A gap of 0.5 mm runs round a robot's elbow, between a still link and a turning one, and it has to be closed against dust and splashes (IP54) and look flush with the 80 mm barrels. Take the still link's flat end face, a ring from 76 to 80 mm in diameter, as z = 0: the turning link then offers a 77 mm cylinder from z = 0.5 to z = 2.5, where a shoulder of about 80 mm begins. It turns up to 156° each way at 135°/s, the seal should add little drag and go on before the links are joined, and one is needed for each of 1,500 robots a year.

With only 2 mm of cylinder to sit on, there is no room for a screw or a clip, so the seal holds by its own stretch. It is moulded in silicone with a 76.2 mm bore; on the 77 mm cylinder it is stretched by 1%. Its 1.5 mm thickness then brings it level with the barrels.

The body grips from z = 1.1 to the shoulder. From its front a lip about 0.6 mm thick slants inward and, when free, reaches 0.5 mm past the still link's face. Joining the links bends it inward, so it presses lightly and follows small errors in the gap. A solid ring squeezed by the same amount would drag far more.

The lip rubs at 2.36 rad/s × 0.039 m = 0.09 m/s, which is slow enough for a greased silicone edge. The rear outer corner is bevelled.

The part in build123d (millimetres):

```python
"""Elbow band."""

from build123d import *

ELBOW_D = 80
NARROW_BAND_W = 2.5
BAND_T = 1.5
BAND_STRETCH, LIP_ROOT, LIP_SQUEEZE = 0.01, 1.1, 0.5


def outline(profile):
    """Radius and z of each corner of a turned profile, whose rows are (diameter, z) or (diameter, z, chamfer)."""
    corners, points = [Vector(row[0] / 2, row[1]) for row in profile], []
    for k, (row, here) in enumerate(zip(profile, corners)):
        if len(row) > 2:
            points += [here + (near - here).normalized() * row[2] for near in (corners[k - 1], corners[(k + 1) % len(corners)])]
        else:
            points.append(here)
    return [(p.X, p.Y) for p in points]


def section(profile):
    return Face(Wire.make_polygon([(r, 0, z) for r, z in outline(profile)]))


def drill(holes):
    for group in holes:
        add(group.cutters(), mode=Mode.SUBTRACT)


def turned_piece(profile, holes=()):
    with BuildPart() as piece:
        revolve(section(profile), Axis.Z)
        drill(holes)
    return piece.part


barrel = ELBOW_D
width = NARROW_BAND_W

bore = round((barrel - 2 * BAND_T) * (1 - BAND_STRETCH), 1)
d = bore + 2 * BAND_T
lip = [(d - 1, 0.9), (d - 2.8, 0.35 - LIP_SQUEEZE), (d - 1.9, -LIP_SQUEEZE), (d, 0.6)]

result = turned_piece([(bore, LIP_ROOT), *lip, (d, width - 0.3), (d - 0.6, width), (bore, width)])
```
